One side of a casthouse machine's arm has an opening 1,883 mm long and 660 mm high that must be closed against dust, and the closure also carries the gas and control devices inside. From the opening's left end and mid-height, M8 threads lie at 121, 973 and 1,825 mm, each 285 mm up and down. Six devices, 13 kg together, sit at 528, 848, 1,108, 1,268, 1,408 and 1,628 mm, each with two M6 threads in its back, 30 and 90 mm below mid-height. The first, a junction box, also holds 400 V terminals. Fitters take the whole side off for service. Build four a year, on a sheet table 2,500 mm long.

Carrying the devices on the cover itself means that they come out with it and can be piped and tested on a bench. A flat sheet of 3 mm S235 does both jobs, with a cord to seal the gap round it. It is laser-cut with all its holes in one pass, and painted.

It measures 1,879 x 656 mm, which leaves 2 mm all round in the welded opening. Left open, that gap would let dust in through about 100 cm² in all, so a 4 mm silicone sponge cord, 5.1 m long, is pressed in round the panel and pulled out again for service. Where weld errors widen the gap beyond 3 mm, a 6 mm cord goes in instead. Six 9 mm holes take the M8 screws. Their play is only 0.5 mm each way, less than the frame's weld errors, so the bars that hold the threads must be welded in while they are screwed to the panel, before it is painted. Twelve 6.6 mm holes take the device screws from outside, so no nuts are needed behind. The junction box brings 400 V to the panel, whose paint can insulate it from the frame, so a loose wire could make it live. It therefore has an earth point of its own: an M6 stud, 16 mm long, welded to its inner face before painting, 300 mm from the opening's left end and 60 mm below mid-height. The stud is kept free of paint and wired to the box's earth terminal. The three pairs of fixings leave spans of 852 mm, short enough for 13 kg without folded edges. The panel weighs about 29 kg, so with its devices it takes two people.

The model, in CadQuery:

```python
"""Gas panel. Seen from outside, y runs to the right from a point 372 mm left of the opening's left end; z = 0 is mid-height and x = 0 the inner face."""

import cadquery as cq

CLEAR = {5: 5.5, 6: 6.6, 8: 9, 10: 11, 12: 13.5, 16: 17.5, 20: 22, 24: 26}  # ISO 273 clearance holes
RESIN, ROOT_RESIN = 5, 3  # seats that are too large for the mill are cast true in epoxy chocking compound
SIDES = (-1, 1)
COLUMN_D = 450
FACE = COLUMN_D / 2
BLOCK_H = 70
PAD_T = 25
CARRIAGE_T = 24
RAIL_Y = FACE + PAD_T + RESIN
CARRIAGE_Y = RAIL_Y + BLOCK_H
CARRIAGE_FRONT = CARRIAGE_Y + CARRIAGE_T
ARM_H = 940
ARM_Z = 3660
ARM_END = 2415
END_T = 20
TUBE_H = 140
STRUT_YS = (493, 1345, 2197)
PANEL_SCREW_Z = 285
PANEL_T = 3
PANEL_GAP = 2  # closed by a silicone sponge cord
JUNCTION_Y = 900
GAS_Z, ARRESTER_Y, REGULATOR_Y, FLOW_YS, TERMINAL_Y, DEVICE_SCREW = 3600, 1220, 1480, (1640, 1780), 2000, 30
ROOT_Y = CARRIAGE_FRONT + ROOT_RESIN
CHORD_Y = ROOT_Y + END_T
NOSE_Y = ARM_END - END_T
BAY_H = ARM_H - 2 * TUBE_H
PANEL_YS = (CHORD_Y + PANEL_GAP, NOSE_Y - TUBE_H - PANEL_GAP)
DEVICE_YS = (JUNCTION_Y, ARRESTER_Y, REGULATOR_Y, *FLOW_YS, TERMINAL_Y)
EARTH_STUD, EARTH_STUD_YZ = (6, 16), (CHORD_Y + 300, GAS_Z - ARM_Z)  # M6 weld stud: thread, length; beside the junction box

PANEL_SCREW_YZS = [(y, level * PANEL_SCREW_Z) for y in STRUT_YS for level in SIDES]
DEVICE_SCREW_YZS = [(y, GAS_Z - ARM_Z + level * DEVICE_SCREW) for y in DEVICE_YS for level in SIDES]

panel = (
    cq.Workplane("YZ")
    .moveTo(sum(PANEL_YS) / 2, 0)
    .rect(PANEL_YS[1] - PANEL_YS[0], BAY_H - 2 * PANEL_GAP)
    .pushPoints(PANEL_SCREW_YZS)
    .circle(CLEAR[8] / 2)
    .pushPoints(DEVICE_SCREW_YZS)
    .circle(CLEAR[6] / 2)
    .extrude(PANEL_T)
)

stud_d, stud_length = EARTH_STUD
stud = cq.Workplane("YZ").moveTo(*EARTH_STUD_YZ).circle(stud_d / 2).extrude(-stud_length)
panel = panel.union(stud)  # kept free of paint

result = panel
```
